Each rotor of the drone has two swinging blades held between two plates. Yours is the lower one: it takes the drive from the gear and carries the blades. 800,000 a year.

Heights are from the pod's rim, on the rotor axis. The gear's boss tapers upward, from 3.41 mm round at its shoulder to 3.26 at its top, with two flats from z 1.5 to 5.4, 2.78 mm apart at their lower end and 2.68 at the top. Its shoulder is at z −0.8, inside a collar with a 5.9 mm bore. The pod's cap reaches z 1.4. Blade roots are 2.4 mm thick with 2.6 mm holes, 6 mm either side of the axis, undersides at z 3.8; their eyes have a 2.9 mm radius. The upper plate's underside is at z 6.3, with sockets 2.44 mm across and 0.7 deep over the blade holes; its middle comes down to z 5.9 and is clamped there. Full throttle at 3.7 V: 7,700 rpm, 4.7 mN m, 9 N outward a blade. Lift is up to 0.5 N on a fresh cell.

Nylon 6 suits a part that gets knocked through its blades, and moulding forms pins and key at no extra cost. The plate is 19 × 7.2 × 1.1 mm, its top 0.1 mm below the blades so that they swing freely.

A 5.7 mm sleeve goes down inside the collar to the gear's shoulder, and a 5.2 mm pillar goes up to z 5.9, where the upper plate lands. The clamp force thus runs straight down the middle and can't pinch the blades. The pillar also ends each blade's swing. The bore has the boss's flats with 0.04 mm of clearance, which carry the torque.

The blade pins are 2.4 mm thick and reach 0.6 mm into the upper plate's sockets. Even if a pin stood alone, 9 N × 1.3 mm over 1.36 mm³ is 9 MPa. Pin ends are chamfered by 0.2 mm for assembly.

The part in CadQuery (millimetres):

```python
"""Lower hub plate."""

from math import radians, tan
import cadquery as cq

DRAFT = 0.7
PLAY = 0.1  # a side, between mouldings that move
GEAR_Z = -2.4
GEAR_H = 1.6
KEY_D = 3.3
KEY_FLATS = 2.7
KEY_FROM = 1.5
HUB_L, HUB_W, PILLAR_D = 19.5, 7.4, 5.2
PIN_X, PIN_D = 6, 2.4
LOWER_PLATE_Z = 2.6
ROOT_Z = 3.8
BLADE_ROOT_H = 2.4
UPPER_PLATE_Z = ROOT_Z + BLADE_ROOT_H + PLAY
PILLAR_TOP = UPPER_PLATE_Z - 0.4


def peg(at, d, z0, z1, draft=DRAFT):
    """A round boss or hole that has diameter d at z0 and narrows towards z1."""
    h = abs(z1 - z0)
    cone = cq.Solid.makeCone(d / 2, d / 2 - h * tan(radians(draft)), h, cq.Vector(*at, z0), cq.Vector(0, 0, z1 - z0))
    return cq.Workplane(obj=cone)


def lead_in(at, d, z, depth):
    """The chamfer at the mouth of a bore that runs up (depth > 0) or down from z."""
    return peg(at, d + 1.4 * abs(depth), z, z + 1.3 * depth, 35)


def key(grow, z0, z1):
    """The gear's boss with its two flats; grown, the hub's bore."""
    boss = peg((0, 0), KEY_D + 2 * grow + 0.15 - (z0 - GEAR_Z) * 2 * tan(radians(DRAFT)), z0, z1)
    y, bottom, top = KEY_FLATS / 2 + grow + 0.04, KEY_FROM + 2 * grow, z1 + 1
    flat = (
        cq.Workplane("YZ")
        .polyline([(y, bottom), (4, bottom), (4, top), (y - (top - bottom) * tan(radians(DRAFT)), top)])
        .close()
        .extrude(3, both=True)
    )
    return boss.cut(flat).cut(flat.mirror("XZ"))


plate = (
    cq.Workplane("XY", origin=(0, 0, LOWER_PLATE_Z))
    .rect(HUB_L - 0.5, HUB_W - 0.2)
    .extrude(ROOT_Z - PLAY - LOWER_PLATE_Z)
    .edges("|Z")
    .fillet(3)
    .union(peg((0, 0), PILLAR_D + 0.5, LOWER_PLATE_Z, GEAR_Z + GEAR_H))
    .union(peg((0, 0), PILLAR_D, LOWER_PLATE_Z + 0.5, PILLAR_TOP))
)
for x in (-PIN_X, PIN_X):
    plate = plate.union(peg((x, 0), PIN_D, ROOT_Z - PLAY, UPPER_PLATE_Z + 0.6))

result = (
    plate.faces(">Z")
    .edges()
    .chamfer(0.2)
    .cut(key(0.04, GEAR_Z + GEAR_H, UPPER_PLATE_Z))
    .cut(lead_in((0, 0), KEY_D + 0.2, GEAR_Z + GEAR_H, 0.3))
)
```
